A drone's nose holds its power board and flight electronics. This part carries them, and the nose covers too. The datum is the middle of the frame's front cross member; x runs forward, y sideways.

- It hangs under the cross member by four M6 screws at x 0, y ±87 and ±113.
- Power board: four pressed-in standoffs with 7.1 mm shanks at x 33 and 97, y ±64.5.
- Covers: four M5 pillars at x 89, y ±114 and x 171, y ±66.
- Two stays come down from the cross member to M5 bolts at x 157, y ±87.
- Flight controller, 56 × 88 mm, centred at x 149. Beside it two receivers, each 51 × 32 mm, at x 140, y ±63. All are stuck on.
- Frame corners begin at y ±135; the nose closes at x 220.
- Total load about 1.5 kg. The two-bladed rotors turn at 2400 rpm in a loaded hover and 3200 rpm at most. They shake it once a turn, at up to 53 Hz, and twice a turn, at 80 Hz in that hover and up to 107 Hz. It must not amplify either.
- 2,000 a year.

All the neighbours meet one plane, so a flat plate does the job and nothing needs bending. I cut it by laser from 6 mm 5052 aluminium, which stands the wet and is thick enough for pressed-in standoffs. It is then anodised.

The plate runs from 15 mm behind the datum to 205 mm ahead, and is 254 mm wide. In front it tapers to 92 mm, because the controller ends before that and the nose narrows there. At the front pillars it is still 178 mm wide.

The hard point is vibration. The plate reaches some 190 mm forward of the cross member with most of the load on it. The two stays hold it far out at x 157, yet with a 3 mm sheet I estimate a first frequency of only 78 Hz. That is above the rotors' 53 Hz, but such a tray would swell this shake 1 / (1 − (53/78)²) = 1.9 times, and the blades' 80 Hz in hover would fall almost on its own frequency.

So the sheet is 6 mm thick. That gives eight times the stiffness for 0.4 kg more, 0.8 kg in all, and lifts the estimate to about 200 Hz if the stays don't give. The shake then grows 1.1 times at 53 Hz, 1.2 times at 80 Hz and 1.4 times at 107 Hz. This rest is still a miss, and soft mounts under the flight controller have to keep it from the sensors. I ask for mounts on which the controller swings at 15 Hz or less. In a loaded hover the rotors shake once a turn at 2400 / 60 = 40 Hz; there the mounts pass on 1 / ((40/15)² − 1) = 0.16 of the tray's shake, and less above that. They swell nothing from 22 Hz up, which leaves room for the slower rotors of an unloaded drone. Whether the other units may take the rest is for the lead engineer to decide. The first frequency has to be confirmed on a shaker.

The extra 3 mm lies under the plate, so all that stands on it keeps its height. The standoffs are 15 mm long with the sheet included, and the frame screws and stay bolts 16 mm. I ask the designer of the lower nose cover to set its rear edge and its screw seats under the four pillars 3 mm lower. The holes are 6.6 mm for the frame screws and 5.5 mm for pillars and stays.

The part in OpenSCAD (millimetres):

```openscad
// Front tray. x runs forward from the middle of the whole frame, so the brief's datum lies at x 303 (CROSS_X);
// z runs up from the tray's underside. end is -1 for this tray; what applies to end > 0 belongs to the rear one.

$fn = 96;

SIDES = [-1, 1];

function grid(x, y) = [for (i = SIDES, j = SIDES) [i * x, j * y]];

BOX_W = 30;
CROSS_X = 303;
CROSS_END = 123;
SPIGOT_SCREWS = [10, 36];
COVER_POSTS = [[-392, -114], [-392, 114], [-474, -66], [-474, 66]];
TRAY_SHEET = 6;  // at 3 mm the first frequency would lie on the blades' 80 Hz
TRAY_HALF = 127;
TRAY_END = 508;
STAY_X = 460;
STAY_Y = CROSS_END - SPIGOT_SCREWS[1];
BOARD_X = 368;
BAR_X = 32;
BOARD_SCREWS = grid(BAR_X, 64.5);  // the power board's standoffs, at the ends of its two heavy copper bars, so that these don't flex it

end = -1;

module hole(at, d) {
    translate(at) circle(d = d);
}

module tray_outline() {
    front = CROSS_X - BOX_W / 2;
    front_r = 3;
    corner_r = 6;
    hull() {
        offset(r = corner_r) offset(delta = -corner_r)
            polygon([[front, -TRAY_HALF], [444, -TRAY_HALF], [TRAY_END, -46],
                     [TRAY_END, 46], [444, TRAY_HALF], [front, TRAY_HALF]]);
        for (i = SIDES)
            translate([front + front_r, i * (TRAY_HALF - front_r)]) circle(r = front_r);
    }
}

module tray_holes() {
    for (i = SIDES, inset = SPIGOT_SCREWS) hole([CROSS_X, i * (CROSS_END - inset)], 6.6);
    for (p = COVER_POSTS) hole([end * p[0], p[1]], 5.5);
    for (p = BOARD_SCREWS) hole([BOARD_X + p[0], p[1]], 7.1);
    for (i = SIDES) hole([STAY_X, i * STAY_Y], 5.5);
}

module tray() {
    linear_extrude(height = TRAY_SHEET)
        difference() {
            tray_outline();
            tray_holes();
        }
}

tray();
```
